- A cabinet door of about 5 kg stands and turns on this piece at its lower pivot.
- Pivot: an 8 mm steel shoulder screw, upright in the painted frame rail below. It goes in last, from above, through the door's lower edge; its head is 13 mm across.
- The rail's top is flat to 5.5 mm in front of the pivot axis, where its rounded front corner begins.
- The door's lower edge, a painted 1.5 mm steel fold, must run 5 mm above the rail.
- The door's face and its side edge each lie 12 mm from the pivot axis. Nothing should show beyond them.
- Load: the door, plus 100 N if someone leans on the handle; together about 150 N. The door opens a few times a month.
- Nobody will grease it.
- Two doors per machine, 40 pieces a year.

This is a thrust washer that also sets the door's height. The gap fixes its length at 5 mm. Acetal slides on painted steel without grease and does not wear the paint through as a steel washer would.

The outside diameter is 16 mm. Its 8 mm radius stays 4 mm inside the door's face and edge. With an 8.1 mm bore it leaves about 150 mm² of bearing face under the door. On the rail the rounded corner takes about 20 mm² of that, so 150 N presses there on 130 mm² with about 1.2 MPa, far below what acetal carries.

The bore has 0.1 mm of play on the 8 mm shoulder, enough for the screw to drop through by hand while the ring stays centred. Turning from rod suits a plain ring in this number; a mould for 40 a year would not pay.

The model, in CadQuery:

```python
"""Door spacer."""

import cadquery as cq

DOOR_SPACER = 5

result = cq.Workplane("XY").circle(16 / 2).circle(8.1 / 2).extrude(DOOR_SPACER)
```
